Turning output of a robot joint, 1,000 a year. Lengths from the output face, angles from the top, clockwise seen from the front.

- Driven link: socket 57.5 x 3 deep; eight M3 screws on a 35 mm circle from 22.5°; 3 mm dowel, same circle, 45°.
- Test tool: eight M3 studs on 46 from -2°, heads 5.5 x 2, locked by a 20° twist.
- Fixed housing: face at 7, bore 28.4. Its four M3 screws, heads 5.5 on a 56 circle, are tightened from the front.
- Roller bearing: bore 25, from 9 to 17, warmed and pushed on wet with retaining compound.
- Gear cup: bore 11, seat at 16.5; nine M3 screws on 17 enter 6.5 forwards.
- Slip ring: 12.5 x 14, flush in front; a 5 mm wire bundle runs rearward.
- Motor shaft: bore 9.4, from 22 to 63.2, spinning.
- Encoder hub: bore 8, 6 long, from 65.2, held by set screws.
- 19 N m; 500 N pull, 23 off axis; 1,000 N sideways at 1.5.

Link, bearing, gear and encoder must share one axis, so flange and tube are one piece, turned from 7075-T6. That strength suits the M3 threads, which pass 0.7 mm from the slip ring's pocket.

- A 57.5 mm pilot and a 60 mm rim locate the link. The disc is 4 mm thick, which leaves 3 mm before the housing for the tool's heads.
- The 28 mm neck stops the bearing, on a 25.01 mm seat. The pull draws the neck away from the bearing, so the compound must hold: at 5 MPa it carries 2.7 kN, and the pull with its tilt asks 2.3. A 10.99 mm pilot centres the cup.
- The tube is 8.9 mm outside, 0.25 a side inside the motor shaft, and 6.8 inside. Its end steps to 7.98 as the hub's stop; there the bore narrows to 6.3, which keeps 0.84 mm of wall under the set screws.
- The tube bars a spindle from the rear, so the cup screws' holes run through and are cut from the front.
- Four 6 mm notches, turned over the housing's screws, pass their heads and the key.

The model, in build123d:

```python
"""Output flange. z = 0 is the output face, z runs to the rear and x points to the top."""

from math import cos, radians, sin, tan
from build123d import *

class R(float):
    """A corner's radius in a turned outline."""


def spaced(count, first=0):
    return [first + k * 360 / count for k in range(count)]


def point_depth(d):
    return d / 2 / tan(radians(DRILL_POINT / 2))


PRESS = 0.01  # interference of a bearing ring or dowel
SLIP = 0.02  # play of a pilot
SNUG = 0.01  # play of the pilot that centres the gear cup
BOND = 0.04  # play of a glued seat
EDGE = 0.2  # broken edge
LEAD = 0.3  # lead-in of a seat
BIG_LEAD = 0.5
DRILL_POINT = 118
ROLLER_BORE = 25
BOSS_BORE = 11
CUP_PCD = 17
CUP_SCREWS = spaced(9)
CAPSULE_D = 12.5
CAPSULE_L = 14
FRONT_L = 19
FRONT_WALL = 2
LONG_PCD = 56
MOTOR_L = 25
CUP_THREAD = 7.5
RUN_OUT = 1  # drilled beyond a thread
PLATE_T = 5
FLANGE_D, FLANGE_T, FLANGE_PILOT_D, FLANGE_PILOT_L, FLANGE_GAP = 60, 4, 57.5, 3, 3
NECK_D, NECK_ROOT = 28, 1.5
NECK_END = FLANGE_T + FLANGE_GAP + FRONT_WALL
CUP_SEAT = NECK_END + 7.5
CUP_PILOT_END = CUP_SEAT + 2
OUTPUT_L, TUBE_D, TUBE_BORE = 71, 8.9, 6.8
TUBE_END_D, TUBE_END_BORE = 8, 6.3  # leave a shoulder for the hub and a wall for its set screws
KEYHOLE_PCD, KEYHOLES, KEYHOLE_D, KEYHOLE_W, KEYHOLE_ARC = 46, spaced(8, -2), 6, 3.4, 20  # bayonet slots for a tool with fixed studs; the driven link doesn't use them
LINK_M, LINK_PCD, LINK_HOLES = 3, 35, spaced(8, 22.5)  # tapped through: the driven link goes straight onto the pilot, and its cap screws carry 46 N m by friction
LINK_DOWEL_D, LINK_DOWEL = 3, [45]  # on the same circle, for a dowel that is fast in the link and stands 3 proud
SCREW_NOTCH_W, SCREW_NOTCHES = 6, spaced(4, 57)  # turned over the long screws, they pass their heads and the key
CUP_RELIEF_D = 3.1  # the tube bars a spindle from the rear, so the cup screws' holes run through, and are drilled and tapped from the output face
RING_GAP = 0.6  # between a magnet ring and its shield's floor, when the hub lies on its shoulder
SHIELD_T = 0.4
SHIELD_H = 3.8
BOARD_T = 1
STANDOFFS = {4: 3.3, 7: 5, 5: 4.5}  # from the front: length, depth of its thread
X_FLANGE = -FLANGE_T - FLANGE_GAP
X_PLATE = FRONT_L + MOTOR_L
X_COVER = X_PLATE + PLATE_T
POST_1, POST_2, POST_3 = STANDOFFS
X_BOARD_1 = X_COVER + POST_1
X_BOARD_2 = X_BOARD_1 + BOARD_T + POST_2
X_HUB_1, X_HUB_2 = (x - SHIELD_H + SHIELD_T + RING_GAP for x in (X_BOARD_1, X_BOARD_2))
TUBE_SHOULDER = X_HUB_2 - X_FLANGE
TUBE_BORE_END = TUBE_SHOULDER - 2
FLANGE_OUTSIDE = [
    (FLANGE_PILOT_D, 0, LEAD), (FLANGE_PILOT_D, FLANGE_PILOT_L), (FLANGE_D, FLANGE_PILOT_L, EDGE), (FLANGE_D, FLANGE_T, EDGE),
    (NECK_D, FLANGE_T, R(NECK_ROOT)), (NECK_D, NECK_END), (ROLLER_BORE + PRESS, NECK_END), (ROLLER_BORE + PRESS, CUP_SEAT, BIG_LEAD),
    (BOSS_BORE - SNUG, CUP_SEAT), (BOSS_BORE - SNUG, CUP_PILOT_END, LEAD), (TUBE_D, CUP_PILOT_END), (TUBE_D, TUBE_SHOULDER),
    (TUBE_END_D - SLIP, TUBE_SHOULDER), (TUBE_END_D - SLIP, OUTPUT_L, EDGE),
]
FLANGE_INSIDE = [
    (CAPSULE_D + BOND, 0, LEAD), (CAPSULE_D + BOND, CAPSULE_L), (TUBE_BORE, CAPSULE_L, LEAD), (TUBE_BORE, TUBE_BORE_END),
    (TUBE_END_BORE, TUBE_BORE_END + point_depth(TUBE_BORE - TUBE_END_BORE)), (TUBE_END_BORE, OUTPUT_L, EDGE),
]
DOWN = (Align.CENTER, Align.CENTER, Align.MAX)


def section(outside, inside):
    """Half the section of a turned piece, between its two outlines."""
    corners = outside + inside[::-1]
    with BuildSketch(Plane.XZ) as sketch:
        Polygon(*[(d / 2, z) for d, z, *_ in corners], align=None)
        for d, z, size in (corner for corner in corners if len(corner) == 3):
            vertex = sketch.vertices().sort_by_distance((d / 2, z, 0))[0]
            if isinstance(size, R):
                fillet(vertex, size)
            else:
                chamfer(vertex, size)
    return sketch.sketch


def polar(pcd, angle):
    return pcd / 2 * cos(radians(angle)), pcd / 2 * sin(radians(angle))


def on_rear(z, pcd, angles):
    """Places on a face that looks to the rear; their z points out of the face."""
    return [Rot(0, 0, a) * Pos(pcd / 2, 0, z) for a in angles]


def on_front(z, pcd, angles):
    return [place * Rot(180, 0, 0) for place in on_rear(z, pcd, angles)]


def drilled(places, d, depth):
    """Blind holes that end in the drill's point."""
    with Locations(*places):
        Cylinder(d / 2, depth, align=DOWN, mode=Mode.SUBTRACT)
        with Locations((0, 0, -depth)):
            Cone(0, d / 2, point_depth(d), align=DOWN, mode=Mode.SUBTRACT)


with BuildPart() as flange:
    revolve(section(FLANGE_OUTSIDE, FLANGE_INSIDE), Axis.Z)
    with BuildSketch():
        for angle in KEYHOLES:
            with Locations(polar(KEYHOLE_PCD, angle)):
                Circle(KEYHOLE_D / 2)
            SlotArc(Edge.make_circle(KEYHOLE_PCD / 2, start_angle=angle - KEYHOLE_ARC, end_angle=angle), KEYHOLE_W)
        with PolarLocations((LONG_PCD + SCREW_NOTCH_W) / 2, len(SCREW_NOTCHES), SCREW_NOTCHES[0]):
            SlotCenterToCenter(SCREW_NOTCH_W, SCREW_NOTCH_W)
        with PolarLocations(LINK_PCD / 2, len(LINK_HOLES), LINK_HOLES[0]):
            Circle(LINK_M / 2)
        with PolarLocations(LINK_PCD / 2, len(LINK_DOWEL), LINK_DOWEL[0]):
            Circle(LINK_DOWEL_D / 2)
    extrude(amount=FLANGE_T, mode=Mode.SUBTRACT)
    with Locations(*on_front(0, CUP_PCD, CUP_SCREWS)):
        Hole(3 / 2)
    drilled(on_front(0, CUP_PCD, CUP_SCREWS), CUP_RELIEF_D, CUP_SEAT - CUP_THREAD - RUN_OUT)

result = flange.part
```
